A hand pocket under the top cover of a delivery robot, for pulling it when it is dead. Datum: the mast's axis on the roof sheet; x sideways, y toward the robot's end, z up.

- Cover: underside at z 83.3. Its opening runs from x 53 to 177 at y 7, narrowing to x 155 at y 77, with corner radii 14, and 32 at the far outer corner.
- Through the opening one should see the body's rounded shoulder: radius 115 about y -27, z -29.
- A mast beam crosses below: y ±25.4, top at z 46. It mustn't be touched.
- A tube under the neighbouring tray runs along x: y -45 to -32, underside at z 64.
- End panel's top edge: y 72, z 30.
- Roof: M4 screws from below at x 79 and 135, y -33 and 32.

One hand pulls with 200 N along y, at z 66, on the outer wall. The pocket is a coloured feature. 40 a year.

The 200 N must reach the roof, not the thin cover, and the beam is in the way. So the pocket stands on two ribs that straddle the beam, 1 mm clear at its sides and 2 mm above. Pocket, ribs and undercuts in one piece, 40 times a year, suit nylon powder printing in PA12, smoothed and painted.

The walls are 2.5 mm. The floor follows the shoulder's curve down toward the robot's end and ends in a short flat 46 mm below the cover's underside, where the fingers hook the outer wall. Its underside stays above the end panel's edge.

A flange reaching 5.5 mm past the opening is bonded under the cover and hides the joint.

Each rib is 11 mm wide, with a hole for a threaded insert in either foot. Its top slopes down toward the inner foot, and passes 0.5 mm under the tray's tube. The pull tips the pocket about its outer feet: 200 x 66 / 65 = 203 N, or about 100 N on each inner insert.

CAD program (CadQuery, mm):

```python
"""Front grip liner right.

Drawn half a turn about the robot's upright axis from its place at the front, where the mast stands at MAST_Y: the brief's datum lies at x 0, y 345, z 918.9. The cover is called the lip here.
"""

import math
import cadquery as cq

SHEET = 1.9
RAIL_T = 7.94
FORMED = 2.8
PRINTED = 2.5
MAST_Y = -345
BODY_X = 208
BODY_Y = 433
TOP_Z = 1005
CORNER_R = 115
CORNER_Y, CORNER_Z = BODY_Y - CORNER_R, TOP_Z - CORNER_R
WALL_DEPTH = 88
CEILING_Z = TOP_Z - WALL_DEPTH
ROOF_TOP = CEILING_Z + SHEET
ROOF_HOLE_Y = 377
TRAY_Y = 314
LIP_Z = 950
LIP_X = 205.5
LIP_TAPER = 18
GRIP_Y, GRIP_RIM, BRIDGE_X, GRIP_R, GRIP_CORNER, GRIP_FLANGE = (352, 422), 15, 53, 14, 32, 5.5
GRIP_SCREW_X, GRIP_LEG_Y, GRIP_RIB, INSERT_HOLE = (79, 135), 312, 11, (5, 10)
BEAM_W = 50.8
BEAM_H = 38.1
BEAM_Z = ROOF_TOP + RAIL_T
BEAM_TOP = BEAM_Z + BEAM_H

LIP_DRAW = math.tan(math.radians(LIP_TAPER))


def lip_flank(y):
    return LIP_X - (y - TRAY_Y) * LIP_DRAW


def grip_plan(inner, grown, start, end):
    """A grip's opening, which follows the lip's flank and nose, from the bridge at inner to one side; extruded from start to end."""
    near, far, rim = GRIP_Y[0] - grown, GRIP_Y[1] + grown, (GRIP_RIM - grown) * math.hypot(1, LIP_DRAW)
    corners = [
        (lip_flank(near) - rim, near, GRIP_R + grown),
        (lip_flank(far) - rim, far, GRIP_CORNER + grown),
        (inner - grown, far, GRIP_R + grown),
        (inner - grown, near, GRIP_R + grown),
    ]
    solid = (
        cq.Workplane("XY", origin=(0, 0, start))
        .polyline([(x, y) for x, y, _ in corners])
        .close()
        .extrude(end - start)
    )
    for x, y, radius in corners:
        corner = cq.selectors.NearestToPointSelector((x, y, (start + end) / 2))
        solid = solid.edges("|Z").edges(corner).fillet(radius)
    return solid


def grip_liner(inner):
    """A hand's pocket under the lip's opening, from the bridge at inner toward +x; its floor follows the body's rounded shoulder."""
    under, floor = TOP_Z - FORMED, LIP_Z + 6

    def basin(grown):
        shoulder = (
            cq.Workplane("YZ", origin=(-BODY_X, 0, 0))
            .center(CORNER_Y, CORNER_Z)
            .circle(CORNER_R - grown)
            .extrude(2 * BODY_X)
        )
        return grip_plan(inner, grown, floor - grown, under).cut(shoulder)

    near, far, over = -MAST_Y - BEAM_W / 2 - 1, -MAST_Y + BEAM_W / 2 + 1, BEAM_TOP + 2
    saddle = [
        (GRIP_LEG_Y - 6, ROOF_TOP), (near, ROOF_TOP), (near, over), (far, over), (far, ROOF_TOP), (ROOF_HOLE_Y + 6, ROOF_TOP),
        (GRIP_Y[1] - 8, floor - 2), (GRIP_Y[1] - 8, under - 5), (GRIP_Y[0] - 4, under - 1), (GRIP_LEG_Y - 6, over + 12),
    ]
    liner = basin(PRINTED).union(grip_plan(inner, GRIP_FLANGE, under - PRINTED, under))
    for x in GRIP_SCREW_X:  # ribs straddle the mast's beam and lead a pull into the roof
        rib = cq.Workplane("YZ", origin=(x - GRIP_RIB / 2, 0, 0)).polyline(saddle).close().extrude(GRIP_RIB)
        for y in (near, far):
            rib = rib.edges("|X").edges(cq.selectors.NearestToPointSelector((x, y, over))).fillet(2)
        liner = liner.union(rib)
    inserts = (
        cq.Workplane("XY", origin=(0, 0, ROOF_TOP))
        .pushPoints([(x, y) for x in GRIP_SCREW_X for y in (GRIP_LEG_Y, ROOF_HOLE_Y)])
        .circle(INSERT_HOLE[0] / 2)
        .extrude(INSERT_HOLE[1])
    )
    return liner.cut(inserts).cut(basin(0))


result = grip_liner(BRIDGE_X)
```
